A robot's skirt is made in two halves that meet at the back. This part stiffens the right half there, and joins it to its neighbour.

Datum: floor centre; x backward, y right, z up.
- Skirt half: 3 mm ABS, hem at z 56, seam edge at y 0.25. Its outside lies about 248 mm back at z 113. Nothing may show or be drilled on its outside.
- The left half's tongue reaches over the seam to y 60, its underside at z 116. It has M4 threads at (227.9, 8.0) and (222.2, 51.3), screwed from below.
- The floor plate's edge, radius 220 at z 70 to 76, comes up to 9 mm nearer when the skirt slides.
- A knock of 80 N on the skirt must not open the seam or spread the halves.
- It must find its place in the skirt without a jig.
- Indoors; 100 a year.

To keep the seam shut, the skirt needs a stiff level shelf, and the shelf needs a large glued area. Both come in one PA12 print that follows the skirt's curve.

The shelf is 6 mm thick, its top at z 116, where the tongue lies on it. It reaches in to x 216, which makes it almost 28 mm deep at the seam. Two 4.5 mm holes pass the M4 screws, which are reached from below between floor plate and hem.

The glue flange is 2.5 mm thick, 36 mm high and 130 mm long, so a knock is spread over the ABS and doesn't peel the joint.

A leg 20 mm wide runs down beside the seam. Its end is flush with the hem and its side with the seam; lining up these two edges places the rib. The leg stays about 7 mm clear of the floor plate at full travel.

CAD program (CadQuery, mm):

```python
"""Right tail rib."""

import math
import cadquery as cq

BODY_ROWS = [  # z, nose x, corner x, corner y, x of the widest place, half width, tail x
    (20, -233, -179, 146, -6, 222, 228),
    (60, -247, -190, 155, -6, 236, 240),
    (110, -256, -200, 160, -5, 247, 248),
    (170, -258, -208, 162, -3, 249, 250),
    (230, -250, -210, 161, 0, 240, 248),
    (290, -238, -205, 159, 8, 216, 232),
    (350, -225, -197, 157, 19, 190, 211),
    (410, -212, -186, 156, 28, 177, 203),
    (480, -197, -172, 154, 33, 172, 203),
    (600, -172, -149, 152, 40, 169, 204),
    (800, -131, -111, 148, 51, 166, 203),
    (1020, -86, -69, 143, 62, 162, 199),
]
CORNER_BLEND, BROW_BLEND, EDGE_BLEND = 26, 25, 22  # legs of the blends: front corners, brow, shoulder's edge
NECK_X, NECK_Z, LEAN = 61, 938, 18  # the neck's foot; the shoulder and the pan axis lean forward together
CROWN, DROOP = 0.0007, 0.001  # the shoulder falls away by so much a mm squared, to the sides and to the back
WALL, SEAM, BOND = 3, 1, 0.2  # panel wall, gap between panels, glue line
LEDGE = 2.5
SKIRT_RIB, SKIRT_RIB_T = (216, 110), 6  # a level rib in the tail keeps a knock from spreading the skirt against its guides: x of the inner edge and z of the underside
RIB_SCREW_R, RIB_SCREW_ANGLES = 228, (2, 13)  # two screws join them from below, between floor plate and hem
TAIL_FLANGE, TAIL_LEG = (130, 36), 20  # a tail rib's glue flange, so long and high, and the width of its leg
HEM_Z = 56
BACK_SPLIT = 600
CLEAR = {2: 2.4, 3: 3.4, 4: 4.5, 5: 5.5, 6: 6.6}


def sin(degrees):
    return math.sin(math.radians(degrees))


def cos(degrees):
    return math.cos(math.radians(degrees))


def tan(degrees):
    return math.tan(math.radians(degrees))


def row_at(z):
    """The body's section at any height, on smooth curves through its rows."""
    k = max(i for i, row in enumerate(BODY_ROWS[:-1]) if row[0] <= z or i == 0)

    def slope(i, c):
        rows = BODY_ROWS[max(i - 1, 0):i + 2]
        runs = [(b[0] - a[0], (b[c] - a[c]) / (b[0] - a[0])) for a, b in zip(rows, rows[1:])]
        return sum(rate / h for h, rate in runs) / sum(1 / h for h, _ in runs)

    a, b = BODY_ROWS[k], BODY_ROWS[k + 1]
    h = b[0] - a[0]
    t = (z - a[0]) / h
    return [(1 + 2 * t) * (1 - t) ** 2 * a[c] + t * (1 - t) ** 2 * h * slope(k, c) + t * t * (3 - 2 * t) * b[c] + t * t * (t - 1) * h * slope(k + 1, c) for c in range(1, 7)]


def wall_point(u, z):
    """Round the section: u is 0 at the nose, 1 to 2 in the corner's blend, 3 at the widest place and 4 at the tail."""
    if u < 0:
        p = wall_point(-u, z)
        return cq.Vector(p.x, -p.y, z)
    nose, corner_x, corner_y, widest, half, tail = row_at(z)
    if u >= 3:
        return cq.Vector(widest + (tail - widest) * sin(90 * (u - 3)), half * cos(90 * (u - 3)), z)
    front_r = (corner_y**2 + (corner_x - nose) ** 2) / (2 * (corner_x - nose))
    flank_r = ((widest - corner_x) ** 2 + (half - corner_y) ** 2) / (2 * (half - corner_y))
    a = math.degrees(math.asin(corner_y / front_r) - CORNER_BLEND / front_r) * min(u, 1)
    b = math.degrees(math.asin((widest - corner_x) / flank_r) - CORNER_BLEND / flank_r) * min(3 - u, 1)
    front = cq.Vector(nose + front_r * (1 - cos(a)), front_r * sin(a), z)
    flank = cq.Vector(widest - flank_r * sin(b), half - flank_r * (1 - cos(b)), z)
    t = min(max(u - 1, 0), 1)
    reach = (flank - front).Length / 3 / cos((90 - a - b) / 4) ** 2
    p = front + cq.Vector(sin(a), cos(a), 0) * reach
    q = flank - cq.Vector(cos(b), sin(b), 0) * reach
    return front * (1 - t) ** 3 + p * (3 * t * (1 - t) ** 2) + q * (3 * t * t * (1 - t)) + flank * t**3


def eave(u):
    """Height where wall and shoulder would meet without their blend."""
    z = NECK_Z
    for _ in range(8):
        p = wall_point(u, z)
        z = NECK_Z + (p.x - NECK_X) * tan(LEAN) - CROWN * p.y**2 - DROOP * max(p.x - NECK_X, 0) ** 2
    return z


def skin_point(u, v):
    """Up the wall: v is 0 at the lowest row and 1 where the shoulder's blend begins."""
    t = min(max(abs(u) - 1, 0), 1)
    leg = BROW_BLEND + (EDGE_BLEND - BROW_BLEND) * t * t * (3 - 2 * t)
    return wall_point(u, BODY_ROWS[0][0] + (eave(u) - leg - BODY_ROWS[0][0]) * v)


def skin_normal(u, v):
    p = skin_point(u, v)
    return p, (skin_point(u, v + 1e-5) - p).cross(skin_point(u + 1e-5, v) - p).normalized()


half = [0, 0.2, 0.4, 0.6, 0.8, 0.92, 1, 1.15, 1.32, 1.5, 1.68, 1.85, 2, 2.07, 2.18, 2.35, 2.55, 2.78, 3, 3.14, 3.28, 3.42, 3.56, 3.7, 3.85, 4]
us = [-u for u in half[:0:-1]] + half
waist = [wall_point(u, BACK_SPLIT) for u in us]
run = [0.0]
for a, b in zip(waist, waist[1:]):
    run.append(run[-1] + (b - a).Length)
rings = [[skin_normal(u, k / 28) for u in us[:-1]] for k in range(29)]


def skin_face(depth):
    """The wall, lofted through rings that lie so deep under the outside."""
    hoops = [
        cq.Wire.assembleEdges([cq.Edge.makeSpline([p - n * depth for p, n in ring], periodic=True, parameters=run)])
        for ring in rings
    ]
    return max(cq.Solid.makeLoft(hoops).Faces(), key=lambda face: face.Area())


UNDER = WALL + BOND  # where what is glued behind a panel begins
FAR = 320

rib_x, rib_z = SKIRT_RIB
long, high = TAIL_FLANGE
low, top = (rib_z + (SKIRT_RIB_T + s * high) / 2 for s in (-1, 1))

# Glued in the skirt by a flange, whose leg ends flush with seam and hem and so locates it
flange = (
    cq.Workplane("YZ")
    .polyline([(-SEAM / 4, HEM_Z), (-SEAM / 4, top), (-long, top), (-long, low), (-TAIL_LEG, low), (-TAIL_LEG, HEM_Z)])
    .close()
    .extrude(FAR)
    .edges("|X and <Y")
    .fillet(5)
    .edges(cq.selectors.NearestToPointSelector((FAR / 2, -TAIL_LEG, low)))
    .fillet(20)
    .split(skin_face(UNDER))
    .solids("<X")
    .split(skin_face(UNDER + LEDGE))
    .solids(">X")
)

# A level slab in the skirt's tail
slab = (
    cq.Workplane("XY")
    .box(FAR - rib_x, FAR - SEAM / 4, SKIRT_RIB_T, centered=False)
    .translate((rib_x, -FAR, rib_z))
    .split(skin_face(UNDER + 1))
    .solids("<X")
)

left = flange.union(slab)

screws = (
    cq.Workplane("XY", origin=(0, 0, rib_z))
    .pushPoints([(RIB_SCREW_R * cos(a), RIB_SCREW_R * sin(a)) for a in RIB_SCREW_ANGLES])
    .circle(CLEAR[4] / 2)
    .extrude(SKIRT_RIB_T)
)

result = left.mirror("XZ").cut(screws)
```
